A drone's rotor arm folds down at a joint. Design the outboard half. Datum: the tube's axis at the butt plane; x outward, z up.

- Carbon tube, 40 mm outside and 36 mm inside, starting at x 6, cross-drilled 4.1 mm level at x 37.
- Fold pin, 8 mm, across the arm at x 0, z -32, in a fork gap 18.2 mm wide. Two bronze bushes, 10 mm outside, have flanges 1 mm thick.
- The other half's butt face is 50 mm wide, from z -23 to 25. Its underside, 18.2 mm wide at z -23, must stop the arm at 90° down.
- A latch hook, 10 mm wide, has its holding face at x 6.04 and its roof at z 33.6.
- Thrust: 220 N up at x 512. Weight: 12 N m down, tripled on landing.
- Two 5 mm leads and a 3 mm lead pass through and bend there.
- 300 a year, outdoors.

Thrust puts 113 N m on the joint. The halves meet at the top, at least 57 mm above the pin, so face and pin each carry at most 2 kN. I mill the part from 7075-T6, from four sides: both ends and both flanks.

A collar 50 mm wide and 10 mm thick forms the butt face. Behind it, a 45 mm sleeve bored 40.1 mm takes the tube. It is slit below and closed by two M4 screws, and cross holes take rivets as a second hold.

The tongue is 16 mm wide; with both bush flanges it fills 18 of the 18.2 mm gap. At its thinnest, 3 mm stands round the bush, and 2 kN over two 3 x 16 mm planes is 21 MPa.

A heel below the pin lands flat on the other half at 90°, 9 to 14 mm from the pin. On top, a lip 6 mm thick ends at z 32, under the hook's roof. The 35 mm bore has a 1 mm chamfer where the leads bend.

CAD program (FreeCAD, mm):

```python
"""Outer hinge."""

import math
import FreeCAD as App
import Part
from FreeCAD import Vector

TUBE_D = 40
SLIP = 0.1  # play of a tube in a clamp or socket
CLEAR = {3: 3.4, 4: 4.5, 5: 5.5, 6: 6.6, 8: 9.0}
RIVET_HOLE = 4.1
SLEEVE_L, SLEEVE_D, SLEEVE_STOP, HINGE_BORE = 68, 45, 6, 35
COLLAR_L, COLLAR_W, COLLAR_LOW, COLLAR_TOP, COLLAR_CORNER = 10, 50, -23, 25, 12
PINCH_FROM, PINCH_W, PINCH_LOW, PINCH_BLEND, PINCH_Z, PINCH_XS, PINCH_SEAT = 34, 16, -32, 8.5, -27, (43, 60), 8
SLIT_W, SLIT_SAW, SLIT_END, SLIT_Z = 1.5, 50, 40, -43.5
CROSS_X = 37
PIN_Z = -32
KNUCKLE_R = 8
FORK_W = 32
TONGUE_W = 16
RELIEF_R = 4.5
BUSH_D = 10
HEEL_FROM, HEEL_L = 9, 14  # the heel bears between these distances from the pin
BORE_CHAMFER = 1
EAR_W = 18
LIP_L = 6
LIP_TOP = 32
X = Vector(1, 0, 0)
Y = Vector(0, 1, 0)


def block(x0, x1, y0, y1, z0, z1):
    return Part.makeBox(x1 - x0, y1 - y0, z1 - z0, Vector(x0, y0, z0))


def rod(at, way, d, length):
    return Part.makeCylinder(d / 2, length, Vector(*at), way)


def near(edges, *points):
    return [min(edges, key=lambda e: (e.CenterOfMass - Vector(*p)).Length) for p in points]


def sleeve():
    """What both hinge halves share: collar, tube seat and slit clamp."""
    # centre of the blend between the tube and the pinch lug
    r = SLEEVE_D / 2
    y = PINCH_W / 2 + PINCH_BLEND
    z = -math.sqrt((r + PINCH_BLEND) ** 2 - y ** 2)
    touch_y, touch_z = y * r / (r + PINCH_BLEND), z * r / (r + PINCH_BLEND)
    turn = (math.pi + math.atan2(-z, -y)) / 2
    mid_y, mid_z = y + PINCH_BLEND * math.cos(turn), z + PINCH_BLEND * math.sin(turn)
    right, left = [
        Part.Arc(Vector(0, s * PINCH_W / 2, z), Vector(0, s * mid_y, mid_z), Vector(0, s * touch_y, touch_z)).toShape()
        for s in (1, -1)
    ]
    tube = Part.Arc(Vector(0, touch_y, touch_z), Vector(0, 0, r), Vector(0, -touch_y, touch_z)).toShape()
    lug = Part.makePolygon([
        Vector(0, -PINCH_W / 2, z),
        Vector(0, -PINCH_W / 2, PINCH_LOW),
        Vector(0, PINCH_W / 2, PINCH_LOW),
        Vector(0, PINCH_W / 2, z),
    ])
    section = Part.Face(Part.Wire([right, tube, left] + lug.Edges))
    body = section.extrude(X * SLEEVE_L)

    relief = block(0, PINCH_FROM, -COLLAR_W, COLLAR_W, 2 * PINCH_LOW, COLLAR_LOW)
    relief = relief.makeFillet(RELIEF_R, near(relief.Edges, (PINCH_FROM, 0, COLLAR_LOW)))

    collar = block(0, COLLAR_L, -COLLAR_W / 2, COLLAR_W / 2, COLLAR_LOW, COLLAR_TOP)
    corners = [(COLLAR_L / 2, s * COLLAR_W / 2, h) for s in (-1, 1) for h in (COLLAR_LOW, COLLAR_TOP)]
    collar = collar.makeFillet(COLLAR_CORNER, near(collar.Edges, *corners))
    return body.cut(relief).fuse(collar).removeSplitter()


def sleeve_holes():
    holes = [
        rod((SLEEVE_STOP, 0, 0), X, TUBE_D + SLIP, SLEEVE_L),
        rod((0, 0, 0), X, HINGE_BORE, SLEEVE_L),
        # the leads bend over this edge when the arm hangs down
        Part.makeCone(HINGE_BORE / 2 + BORE_CHAMFER, HINGE_BORE / 2, BORE_CHAMFER, Vector(0, 0, 0), X),
    ]
    saw_r = SLIT_SAW / 2
    slit = block(SLIT_END - saw_r, SLIT_END + SLEEVE_L, -SLIT_W / 2, SLIT_W / 2, SLIT_Z - saw_r, SLIT_Z + saw_r)
    holes.append(slit.makeFillet(saw_r, near(slit.Edges, (SLIT_END - saw_r, 0, SLIT_Z + saw_r))))
    for x in PINCH_XS:
        holes.append(rod((x, PINCH_SEAT, PINCH_Z), Y, 8, COLLAR_W))
        holes.append(rod((x, 0, PINCH_Z), Y, CLEAR[4], COLLAR_W))
        holes.append(rod((x, 0, PINCH_Z), -Y, 4, COLLAR_W))
    holes.append(rod((CROSS_X, -COLLAR_W, 0), Y, RIVET_HOLE, 2 * COLLAR_W))
    return holes


def knuckle():
    """The lug round the fold pin. Its heel is the corner that meets the other half's underside, mostly behind its collar, when the arm hangs down."""
    def at(x, z):
        return Vector(x, -TONGUE_W / 2, z)

    def on_pin(angle):
        return at(-KNUCKLE_R * math.sin(angle), PIN_Z + KNUCKLE_R * math.cos(angle))

    reach = COLLAR_LOW - PIN_Z
    tangent = 2 * math.atan(3 / KNUCKLE_R)
    heel = Part.makePolygon([
        at(COLLAR_L, COLLAR_LOW - RELIEF_R),
        at(COLLAR_L, PIN_Z - 4),
        at(0, PIN_Z - HEEL_L),
        at(-reach, PIN_Z - HEEL_L),
        at(-reach, PIN_Z - HEEL_FROM),
        at(-KNUCKLE_R, PIN_Z),
    ])
    nose = Part.Arc(at(-KNUCKLE_R, PIN_Z), on_pin((math.pi / 2 + tangent) / 2), on_pin(tangent)).toShape()
    root = Part.makePolygon([
        on_pin(tangent),
        at(-3, PIN_Z + KNUCKLE_R),
        at(0, PIN_Z + KNUCKLE_R),
        at(0, COLLAR_LOW + COLLAR_CORNER),
        at(COLLAR_L, COLLAR_LOW + COLLAR_CORNER),
        at(COLLAR_L, COLLAR_LOW),
        at(COLLAR_L + RELIEF_R, COLLAR_LOW),
    ])
    inset = RELIEF_R * (1 - math.sqrt(0.5))
    relief = Part.Arc(
        at(COLLAR_L + RELIEF_R, COLLAR_LOW),
        at(COLLAR_L + inset, COLLAR_LOW - inset),
        at(COLLAR_L, COLLAR_LOW - RELIEF_R),
    ).toShape()
    face = Part.Face(Part.Wire(heel.Edges + [nose] + root.Edges + [relief]))
    return face.extrude(Y * TONGUE_W)


part = sleeve()
part = part.fuse(knuckle()).removeSplitter()
part = part.fuse(block(0, LIP_L, -EAR_W / 2, EAR_W / 2, 0, LIP_TOP)).removeSplitter()
for hole in sleeve_holes():
    part = part.cut(hole)
part = part.cut(rod((0, -FORK_W, PIN_Z), Y, BUSH_D, 2 * FORK_W))

result = part.removeSplitter()
Part.show(result)
```
